A wearer's hip can lean against the flat inner face of an aluminium leg bracket, and this part keeps skin and clothing off the metal. The face is 72 mm long and 70 mm high, with an 8 mm radius at its upper front corner, and its front 42 mm run on 30 mm lower; its rear edge stands on an adjusting slide that moves with it, and the gap between the two brackets is 350 mm at the narrowest setting, for hips from 350 mm that may press in a little. Expect sweat, wiping down, and up to 300 N in a stumble. The yearly need is 20.

What matters here is a soft face that takes up little of the hip room. The pad is chloroprene rubber, which stands sweat and wiping, cut from 6 mm sheet.

Two pads take 12 mm, so 338 mm remains between them at the narrowest setting, and the brackets can be set wider for anyone who finds that tight.

The pad is 70 mm long and 70 mm high, and its front 42 mm run on 30 mm lower, down to the bracket's lower end. A plain 70 × 70 mm square would leave that end, 42 × 30 mm or a fifth of the whole face, bare to skin and clothing. The pad covers about 97% of the face; what stays bare, 2 mm beside the slide and up to 4.8 mm at the corners, lies 6 mm behind its soft front. Spread over about 6,110 mm², a 300 N push gives 49 kPa, where a bare bracket edge would concentrate it on a line. It starts 2 mm in front of the slide. The five outer corners have an 8 mm radius. That follows the bracket's own upper front corner and leaves no sharp tip to peel; the inner corner follows the bracket's 9 mm radius. Turned over, the same piece serves both sides. The plain flat back can simply be glued on.

CAD program (FreeCAD, mm):

```python
"""Hip pad, drawn lying flat: x runs forward and y up along the bracket's face; the slide's front is at x = 42."""

import math
import FreeCAD as App
import Part
from FreeCAD import Vector

BEAM_FRONT = 30
SLIDE_T = 12
SLIDE_LOW = -40
SLIDE_HIGH = 30
SLIDE_FACE = BEAM_FRONT + SLIDE_T
HIP_ARM_FRONT = 114
HIP_LUG_REAR = 72  # the bracket's front runs on lower from here
HIP_LUG_LOW = -70
HIP_PAD_T = 6


def rounded_corner(before, corner, after):
    """Start, middle and end of the arc at a corner (x, y, radius)."""
    p = Vector(corner[0], corner[1], 0)
    a = (Vector(before[0], before[1], 0) - p).normalize()
    b = (Vector(after[0], after[1], 0) - p).normalize()
    half, r = a.getAngle(b) / 2, corner[2]
    middle = p + (a + b).normalize() * (r / math.sin(half) - r)
    return p + a * (r / math.tan(half)), middle, p + b * (r / math.tan(half))


def profile(points):
    """A face through corners (x, y, radius)."""
    arcs = [rounded_corner(points[k - 1], p, points[(k + 1) % len(points)]) for k, p in enumerate(points)]
    edges = []
    for k, (start, middle, end) in enumerate(arcs):
        edges.append(Part.LineSegment(arcs[k - 1][2], start).toShape())
        edges.append(Part.Arc(start, middle, end).toShape())
    return Part.Face(Part.Wire(edges))


pad = profile([(SLIDE_FACE + 2, SLIDE_HIGH, 8), (HIP_ARM_FRONT, SLIDE_HIGH, 8), (HIP_ARM_FRONT, HIP_LUG_LOW, 8), (HIP_LUG_REAR, HIP_LUG_LOW, 8),
               (HIP_LUG_REAR, SLIDE_LOW, 9), (SLIDE_FACE + 2, SLIDE_LOW, 8)]).extrude(Vector(0, 0, HIP_PAD_T))

result = pad
Part.show(result)
```
